Two sections of a vacuum pump run hot, and each is cooled by a block on top and one underneath. One water tube per section serves both blocks, so that top and bottom cool alike. 2,000 tubes a year.

Datum: the middle of the section; x to the right, z up.
- Blocks: 160 mm long, from x = -80 to 80, with 8.1 mm bores at z = ±108. They slide onto the finished tube from its ends and are bonded there.
- Both ends of the tube stop at x = 133, in compression fittings for 8 mm tube whose nuts start at x = 118.
- On the left, the section ends at x = -148 and a gas elbow on it reaches x = -167. The cabinet's cover is at x = -193, and the pump can move 2.5 mm towards it.
- Water: 2 L/min, up to 7 bar. The blocks can reach 110 °C while the flow is shut off.

The water must go over the section, round its left side and back underneath. A single bent tube does that without a joint between the two blocks. Annealed 316L bends easily, stands hot water and suits the compression fittings.

The fittings and bores fix 8 mm outside. With a 1 mm wall the bore is 6 mm: 2 L/min flows at 1.2 m/s, and 7 bar stresses the wall by only 0.7 x 3 / 1 = 2 MPa.

The upright leg stands at x = -176. Its near side is 5 mm clear of the gas elbow, and its far side 13 mm from the cover, more than the pump's movement.

Both bends have a 20 mm radius, 2.5 times the diameter. They end at x = -156, so each leg is straight for 289 mm. The blocks slide on from the right over plain tube, and the ends stay round for the fittings.

The part in build123d (millimetres):

```python
"""Stator tube. The origin is the brief's, but y points up here, where the brief has z."""

from build123d import *

BODY_H = 200
COOLER = (160, 75, 16)
WATER_TUBE = (8, 1)
TUBE_BEND = 20
TUBE_X = (-84, 133)
STATOR_TUBE_X = -176
TUBE_RISE = (BODY_H + COOLER[2]) / 2
CUT = Mode.SUBTRACT

(d, wall), end = WATER_TUBE, TUBE_X[1]
with BuildPart() as tube:
    with BuildLine() as path:
        FilletPolyline((end, TUBE_RISE), (STATOR_TUBE_X, TUBE_RISE), (STATOR_TUBE_X, -TUBE_RISE), (end, -TUBE_RISE), radius=TUBE_BEND)
    with BuildSketch(Plane.YZ.offset(end)), Locations((TUBE_RISE, 0)):
        Circle(d / 2)
        Circle(d / 2 - wall, mode=CUT)
    sweep(path=path.line)

result = tube.part
```
